Design one blade of a two-blade folding propeller for a heavy drone. It turns clockwise seen from above. Datum: the rotor's axis, in mm.

1. The blade swings on a 10 mm bolt, parallel to the axis and 46 from it, in a 17 mm gap between plates with a 1 mm washer on each side.
2. It folds 90 degrees each way, until its flank meets 8.5 mm screw heads at 20.8 along and 15 across from the axis.
3. The pair lifts 245 N on at most 14 N m, and 440 N on at most 25 N m, below 3,300 rpm.
4. The next rotor's axis is 1,255 away, with an equal propeller.
5. Rain, grit, sun and crop chemicals. The maker does no composite lay-up.
6. 20,000 a year.

Long blades lift with less power, so I go to a 597 mm radius and leave about 60 mm between neighbouring tips. The chord peaks at 108 mm, and the pitch falls from 21 degrees inboard to 7 at the tip. By calculation, 440 N takes 22 N m at 3,200 rpm.

Without lay-up the stiffest practical route is moulding, in PPS-GF40, which also takes up hardly any water. The blade then weighs about 265 g and pulls with 7.9 kN. Across the bolt's eye some 300 mm² remain, so the mean stress is about 26 MPa. The fluted neck is the weaker place: 106 mm from the rotor's axis it keeps only some 220 mm², so the mean stress there is up to 36 MPa.

The root is 15 mm thick, to fill the gap between the washers, and 42 mm wide, so that its flank meets the screw heads at 90 degrees. Solid, it would cool slowly and form voids. Flutes from both faces leave a 3.6 mm web and four ribs, which run on into the neck. The blade rises by 2.4 degrees outward, where the pull balances the lift and spares the neck from bending.

The model, in build123d:

```python
"""Clockwise blade. hand 1 turns anticlockwise, seen from above.

The origin is on the bolt's axis, 46 out from the rotor's, at half the root's thickness; x points outward, z up.
"""

import itertools
import math
from build123d import *

CUT = Mode.SUBTRACT
DRAFT = 1.0
UP = (0, 0, 1)
BOTH = (1, -1)


def sin(degrees):
    return math.sin(math.radians(degrees))


def cos(degrees):
    return math.cos(math.radians(degrees))


def tan(degrees):
    return math.tan(math.radians(degrees))


def rect(u0, u1, v0, v1, radius=0):
    return [(u0, v0, radius), (u1, v0, radius), (u1, v1, radius), (u0, v1, radius)]


def outline(corners, plane=Plane.XY, inset=0):
    """A sketch through corners (u, v, radius), drawn in all round by inset."""
    points = [Vector(c[0], c[1]) for c in corners]
    if sum(a.cross(b).Z for a, b in zip(points, points[1:] + points[:1])) < 0:
        return outline(corners[::-1], plane, inset)
    bends = []
    for k, point in enumerate(points):
        come, go = (point - points[k - 1]).normalized(), (points[(k + 1) % len(points)] - point).normalized()
        turn = math.atan2(come.cross(go).Z, come.dot(go))
        point += Vector(UP).cross(come + go) * inset / (1 + come.dot(go))
        radius = corners[k][2] if len(corners[k]) > 2 else 0
        reach = radius and max(radius - inset * math.copysign(1, turn), 0.5) * math.tan(abs(turn) / 2)
        bends.append((point - come * reach, point + go * reach, come, reach))
    edges = []
    for k, (start, end, come, reach) in enumerate(bends):
        edges.append(Edge.make_line(bends[k - 1][1], start))
        if reach:
            edges.append(Edge.make_tangent_arc(start, come, end))
    return plane * Face(Wire(edges))


def stack(corners, levels, plane=Plane.XY, mode=Mode.ADD):
    """One outline through levels (height, inset): drafts, chamfers and steps."""
    loft([outline(corners, plane.offset(height), inset) for height, inset in levels], ruled=True, mode=mode)


def pad(corners, start, end, plane=Plane.XY, mode=Mode.ADD, inset=0, draft=DRAFT, edge=0):
    """An extrusion that narrows by its draft from start to end, where it may have a chamfered edge."""
    depth = abs(end - start) - edge
    levels = [(start, inset), (start + math.copysign(depth, end - start), inset + depth * tan(draft))]
    stack(corners, levels + [(end, levels[1][1] + edge)] * bool(edge), plane, mode)


def boss(places, d, start, end, plane=Plane.XY, mode=Mode.ADD, draft=DRAFT):
    """Round bosses or cored holes, d across at start and narrower by the draft at end."""
    radii = [d / 2, d / 2 - abs(end - start) * tan(draft)][::1 if end > start else -1]
    with Locations(*[plane.location * Pos(u, v, (start + end) / 2) for u, v in places]):
        if draft:
            Cone(*radii, abs(end - start), mode=mode)
        else:
            Cylinder(d / 2, abs(end - start), mode=mode)


def rod(places, d, start, end, plane=Plane.XY, mode=Mode.ADD):
    boss(places, d, start, end, plane, mode, draft=0)


MIDDLE = [(0, 0)]
ACROSS = Plane.XZ  # sketches in x and z; its heights run toward -y
BLADE_ROOT = 15
PROP_R = 597
PIVOT_R = 46
PIVOT_D = 10
BLADE_EDGE = 0.9
CONE = 2.4  # at this rise the pull balances the lift, and the neck isn't bent
BLADE = [(68, 41.6, 0, 14.8), (86, 42, 2, 11.8), (106, 52, 10, 8), (128, 70, 18, 6.2), (180, 104, 21, 6.3), (230, 108, 17.5, 6), (300, 98, 13.5, 5.4),
         (380, 84, 11, 4.7), (460, 68, 9, 3.8), (530, 54, 8, 3), (575, 40, 7, 2.5), (PROP_R, 18, 7, 2)]  # radius, chord, pitch angle, thickness
NECK_EDGES = (14.2, 6, 2.2, 1.1)  # the shank's full section thins into the foil without a step
FOIL = [(0, 0), (0.04, 0.42), (0.14, 0.82), (0.32, 1), (0.55, 0.82), (0.8, 0.42), (1, 0)]  # place along the chord, share of the thickness
SHANK_HALF, SHANK_WEB, SHANK_RIM, EYE_D = 21, 3.6, 5, 18
FLUTES, FLUTE_W = (-12.2, 0, 12.2), 8.3  # shank and neck are cored between four ribs
SHANK = [(-SHANK_HALF, -SHANK_HALF, 20.5), (23, -SHANK_HALF), (23, SHANK_HALF), (-SHANK_HALF, SHANK_HALF, 20.5)]


def chord_point(row, share, hand, rise=0):
    radius, chord, angle, _ = row
    ahead = (0.5 - 0.12 * min(angle / 7, 1) - share) * chord
    return Vector(radius - PIVOT_R, hand * ahead * cos(angle), ahead * sin(angle) + (radius - BLADE[0][0]) * tan(CONE) + rise)


def flute(y, side, radius, chord, angle, thickness):
    """A section of one flute; the last lies clear of the skin."""
    web = SHANK_WEB if radius < BLADE[3][0] else thickness + 3
    floor = y * tan(angle) + max(radius - BLADE[0][0], 0) * tan(CONE) + angle / 12 + side * web / 2
    corners = [(y + s * (FLUTE_W / 2 + rise * tan(2)), floor + s * FLUTE_W / 2 * tan(angle) + side * rise) for s in BOTH for rise in (0, 10)[::s]]
    return outline(corners, Plane.YZ.offset(radius - PIVOT_R))


hand = -1

with BuildPart() as blade:
    sections = []
    for row, edge in itertools.zip_longest(BLADE, NECK_EDGES, fillvalue=BLADE_EDGE):
        crown, lean = 0.5 + 0.3 * min(row[2] / 7, 1), 0.06 * edge / row[1]
        with BuildLine() as foil:
            for way, part in ((1, crown), (-1, 1 - crown)):
                skin = [chord_point(row, lean + s * (1 - 2 * lean), 1, way * (edge / 2 + t * part * (row[3] - edge))) for s, t in FOIL]
                Spline(skin)
                for s in (0, 1):
                    Line(skin[-s], chord_point(row, s, 1))
        sections.append(Face(foil.wire()))
    for s in BOTH:
        pad(SHANK, 0, s * BLADE_ROOT / 2, draft=2, edge=0.6)
    loft(sections)
    for s in BOTH:
        with BuildPart(mode=CUT):
            pad(rect(SHANK_RIM - SHANK_HALF, 1, SHANK_RIM - SHANK_HALF, SHANK_HALF - SHANK_RIM), s * BLADE_ROOT, s * SHANK_WEB / 2, inset=-1, draft=2)
            boss(MIDDLE, 2 * (SHANK_HALF - SHANK_RIM) + 1, s * BLADE_ROOT, 0, mode=Mode.INTERSECT, draft=2)
            for y in FLUTES:
                loft([flute(y, s, *row) for row in ((PIVOT_R, 0, 0, 0), *BLADE[:4])], ruled=True)
            boss(MIDDLE, EYE_D, 0, s * 2 * BLADE_ROOT, mode=CUT, draft=2)
    rod(MIDDLE, PIVOT_D + 0.2, -BLADE_ROOT, BLADE_ROOT, mode=CUT)
    if hand < 0:
        mirror(about=ACROSS, mode=Mode.REPLACE)

result = blade.part
```
